This cover closes the back of a robot's right hand. From the last wrist axis, x points out of the back of the hand, y to the robot's rear and z up. The hand's metal plate lies at x -8, with M3 threads at y -34 and 34, z -102. Four finger drives reach x 14 between y -39 and 39 and z -164 and -123; while a finger bends, its drive's lower end swings out to x 15.9. A circuit board 52 mm wide lies between the threads. Fingers leave below z -164; the wrist's round flange, 43 mm across, comes in at z -50. Two cables enter from the rear edge round z -67, and the wrist camera's lead, 2.2 mm thick, leaves there at x 3. The palm's cover meets this one at x 0. It takes knocks in cabinets; 50 a year.

Hands work in tight cabinets, so the shell stays close to what it covers. With the fingers straight or fully bent, its inside lies about 2 to 4 mm above the finger drives, and with a 1.6 mm wall the back of the hand stands at x 19.5 from z -164 to -145. In between, the drives swing out to x 15.9, which leaves 2 mm over their middle and over 1 mm at the edges of the outer two. A back at x 18.5 would leave only about 0.3 mm at those edges, and a knock at the finger end, which can close the 0.4 mm seam, would press it on to a moving drive. The higher back still meets the palm's cover at x 0.

Two posts carry it. They run 8 mm past the seam, down to the metal plate, and stand 3 mm clear of the board's edges. Screws go in from the back of the hand through 6.4 mm wells, so the shell comes off alone when a finger drive or a plug needs attention.

Both ends are open, for the fingers and for the wrist's flange, and toward the wrist the shell gets narrower but deeper, to clear the round flange. On the rear edge a notch between z -77 and -57 is part of the cables' opening; the palm's cover has the rest. The shell is printed in PA12 and painted.

The model, in build123d:

```python
"""Right hand back shell.

It is drawn with the brief's x and mirrored at the end, so in the result the back of the hand points to -x.
"""

import math
from bisect import bisect
from itertools import accumulate
from build123d import *

X = Vector(1, 0, 0)
Y = Vector(0, 1, 0)
CUT, KEEP = Mode.SUBTRACT, Mode.INTERSECT
FAR = 2000


def sin(degrees):
    return math.sin(math.radians(degrees))


def cos(degrees):
    return math.cos(math.radians(degrees))


WALL = 2
SEAM = 0.4
# z, half width, front y, back y, fullness; the first two rows clear the swing of the finger drives
PALM_ROWS = [(-164, 19.5, -44, 44, 8), (-145, 19.5, -44, 44, 8), (-115, 18, -44, 44, 7), (-85, 19, -41, 41, 5), (-65, 23, -34, 34, 3.5), (-47, 25, -28, 28, 2.5)]


def section(z, half, front, back, n):
    """A full oval at height z, as a front and a back curve."""
    mid, edges = (front + back) / 2, []
    for deep in (back - mid, front - mid):
        turns = [k * 180 / 400 for k in range(401)]
        fine = [Vector(half * math.copysign(abs(cos(t)) ** (2 / n), cos(t)), mid + deep * (abs(sin(t)) ** (2 / n) if 0 < t < 180 else 0), z) for t in turns]
        run = [0, *accumulate((b - a).length for a, b in zip(fine, fine[1:]))]
        spots = [(bisect(run, s := run[-1] * k / 12) - 1, s) for k in range(1, 12)]
        points = [fine[0], *(fine[i] + (fine[i + 1] - fine[i]) * ((s - run[i]) / (run[i + 1] - run[i])) for i, s in spots), fine[-1]]
        ways = [Vector(0, way * math.copysign(run[-1] / 12, deep), 0) for way in (1, -1)]
        edges.append(Edge.make_spline(points, ways, parameters=list(range(13)), scale=False))
    return Wire(edges)


def even(rows, count=20):
    """Rows at even steps, on curves that pass through the given ones and never overshoot them."""
    steps = [math.hypot(b[0] - a[0], max(abs(v - u) for u, v in zip(a[1:4], b[1:4]))) for a, b in zip(rows, rows[1:])]
    rates = [[(v - u) / h for u, v in zip(a, b)] for a, b, h in zip(rows, rows[1:], steps)]
    slopes = [rates[0], *([2 * p * q / (p + q) if p * q > 0 else 0 for p, q in zip(a, b)] for a, b in zip(rates, rates[1:])), rates[-1]]
    out = []
    for i in range(count):
        s, k = i * sum(steps) / (count - 1), 0
        while k < len(steps) - 1 and s > steps[k]:
            s, k = s - steps[k], k + 1
        t, h = s / steps[k], steps[k]
        out.append([(1 + 2 * t) * (1 - t) ** 2 * a + t * (1 - t) ** 2 * h * p + t * t * (3 - 2 * t) * b + t * t * (t - 1) * h * q
                    for a, b, p, q in zip(rows[k], rows[k + 1], slopes[k], slopes[k + 1])])
    return out


def skin(rows):
    return Solid.make_loft([section(*row) for row in even(rows)])


def room(rows, wall=WALL, shut=()):
    """The hollow inside skin(rows). It runs out past each end, unless that end ("bottom", "top") is shut."""
    rows, inner = even(rows), []
    for k, row in enumerate(rows):
        a, b = rows[max(k - 1, 0)], rows[min(k + 1, len(rows) - 1)]
        leans = [math.atan2(way * (b[i] - a[i]), b[0] - a[0]) for i, way in ((1, 1), (2, -1), (3, 1))]
        rise = wall * math.sin(max(leans, key=abs))
        half, front, back = ((wall - rise * math.sin(lean)) / math.cos(lean) for lean in leans)
        inner.append([row[0] + rise, row[1] - half, row[2] + front, row[3] - back, row[4]])
    inner[0][0] = rows[0][0] + (wall if "bottom" in shut else -0.2)
    inner[-1][0] = rows[-1][0] - (wall if "top" in shut else -0.2)
    return Solid.make_loft([section(*row) for row in inner])


def seat(origin, out, toward=None):
    """A place on a face: its z points out of the face, and its -y the way that a cable leaves."""
    return Location(Plane(origin, z_dir=out) if toward is None else Plane(origin, x_dir=Vector(out).cross(Vector(toward)), z_dir=out))


def lifted(places, height):
    return [place * Pos(0, 0, height) for place in places]


def outline(*corners):
    """A polygon through corners (u, v), or (u, v, radius) where it is rounded."""
    face = Face(Wire.make_polygon([(*corner[:2], 0) for corner in corners]))
    for u, v, *radius in corners:
        if radius and radius[0]:
            face = face.fillet_2d(radius[0], [face.vertices().sort_by_distance((u, v, 0))[0]])
    return face


def oblong(u0, u1, v0, v1, radius=0):
    return outline((u0, v0, radius), (u1, v0, radius), (u1, v1, radius), (u0, v1, radius))


def across(axis, at, sketch):
    """A sketch in (y, z), (x, z) or (x, y), laid across that axis."""
    return Pos(axis * at) * ((Plane.YZ if axis.X else Plane.XZ if axis.Y else Plane.XY) * sketch)


def prism(axis, start, end, sketch):
    return Solid.extrude(across(axis, start, sketch), axis * (end - start))


def along(axis, start, end, sketch, mode=Mode.ADD):
    """Extrudes one sketch, or several, along an axis."""
    extrude([across(axis, start, face) for face in (sketch if isinstance(sketch, list) else [sketch])], amount=end - start, dir=axis, mode=mode)


def lathe(profile, place=Location()):
    """A round body from corners (radius, z) or (radius, z, rounding)."""
    return place * Solid.revolve(Plane.XZ * outline(*profile), 360, Axis.Z)


CLEAR = {2: 2.4, 2.5: 2.9, 3: 3.4, 4: 4.5, 5: 5.5, 6: 6.6}
POST_D, POST_WELL, POST_FLOOR, POST_REACH = 9.4, 6.4, 2, 110  # M3 screw posts of the shells


def hollow(outside, inside, posts=(), ribs=()):
    """A shell: the outer bodies less their rooms, with its ribs, and with a screw post from each place on the frame out to the skin."""
    add(outside)
    cavity = inside[0].fuse(*inside[1:]) if inside[1:] else inside[0]
    solid = [*ribs, *(post * Solid.make_cylinder(POST_D / 2, POST_REACH) for post in posts)]
    add(cavity.cut(*solid) if solid else cavity, mode=CUT)
    well = [(0, -1), (CLEAR[3] / 2, -1), (CLEAR[3] / 2, POST_FLOOR), (POST_WELL / 2, POST_FLOOR), (POST_WELL / 2, POST_REACH), (0, POST_REACH)]
    if posts:
        add([lathe(well, post) for post in posts], mode=CUT)


EVERYWHERE = oblong(-FAR, FAR, -FAR, FAR)


def keep_side(axis, at, way, posts=()):
    """Keeps what lies on one side of a seam, and the screw posts that reach across it."""
    side = prism(axis, at + way * SEAM / 2, way * FAR, EVERYWHERE)
    add(side.fuse(*(post * Solid.make_cylinder(POST_D / 2 + 0.3, POST_REACH) for post in lifted(posts, -0.1))) if posts else side, mode=KEEP)


PALM_X, PALM_T = -8, 3
THUMB_AXIS = (-30, -20, -78)
PALM_POSTS = {1: [seat((PALM_X, y, -102), X) for y in (-34, 34)], -1: [seat((PALM_X - PALM_T, y, z), -X) for y, z in ((8, -68), (0, -140))]}


def make_palm_shell(way):
    """The back of the hand (1) or its palm (-1)."""
    with BuildPart() as shell:
        hollow([skin(PALM_ROWS)], [room(PALM_ROWS, 1.6)], PALM_POSTS[way])
        along(X, -FAR, -4, [oblong(THUMB_AXIS[1] - 7, THUMB_AXIS[1] + 7, THUMB_AXIS[2] - 10, -55), oblong(THUMB_AXIS[1], -5, -77, -62, 3),
                             oblong(-FAR, FAR, -FAR, -160)], CUT)
        along(Y, 20, FAR, oblong(-10, 5, -77, -57, 4), CUT)
        keep_side(X, 0, way, PALM_POSTS[way])
    return shell.part


shape = make_palm_shell(1)

with BuildPart() as other:
    add(shape)
    mirror(about=Plane.YZ, mode=Mode.REPLACE)

result = other.part
```
